- Last piece of a diesel's exhaust stack, for a 110 kW engine that works in heavy rain.
- It continues a stainless elbow of 69.85 mm outside diameter and 1.6 mm wall. At the elbow's mouth, the axis points sideways and 22° above level.
- Rain that falls straight down must not run into the stack, and no flap may hang in the gas.
- The gas should leave at least 120 mm beyond the elbow.
- Height limit: 150 mm above the centre of the elbow's mouth.
- Hot exhaust inside, spray outside.
- 40 a year.

A square-cut pipe on this elbow would look 22° upwards and catch rain. I keep the pipe straight and cut its mouth on the slant instead. At 32° from square, with the long side on top, the mouth faces 10° below level, so the upper lip covers the lower one.

The tube is the elbow's own size, 69.85 x 1.6 mm in 304. The bore runs through without a step, and the two ends butt for welding. Stainless steel stands both heat and wet without paint.

Along its axis the tip is 160 mm long: 182 mm on top and 138 mm underneath, so even the short side passes the 120 mm asked for. Its highest point lies about 100 mm over the elbow's centre. Two saw cuts make it, one square and one slanted.

The part in FreeCAD (millimetres):

```python
"""Stack tip. z runs along its axis from the elbow's mouth, and +y is its underside."""

import FreeCAD as App
import Part
from FreeCAD import Vector

STACK_D = 69.85
STACK_TIP = 160


def pipe(outside, bore, z0, z1):
    base = Vector(0, 0, z0)
    return Part.makeCylinder(outside / 2, z1 - z0, base).cut(Part.makeCylinder(bore / 2, z1 - z0, base))


STACK_WALL = 1.6
STACK_MITRE = 32


def make_stack_tip():
    tip = pipe(STACK_D, STACK_D - 2 * STACK_WALL, 0, STACK_TIP + STACK_D)
    waste = Part.makeBox(4 * STACK_D, 4 * STACK_D, 2 * STACK_D, Vector(-2 * STACK_D, -2 * STACK_D, 0))
    waste.Placement = App.Placement(Vector(0, 0, STACK_TIP), App.Rotation(Vector(1, 0, 0), -STACK_MITRE))
    return tip.cut(waste)


result = make_stack_tip()
Part.show(result)
```
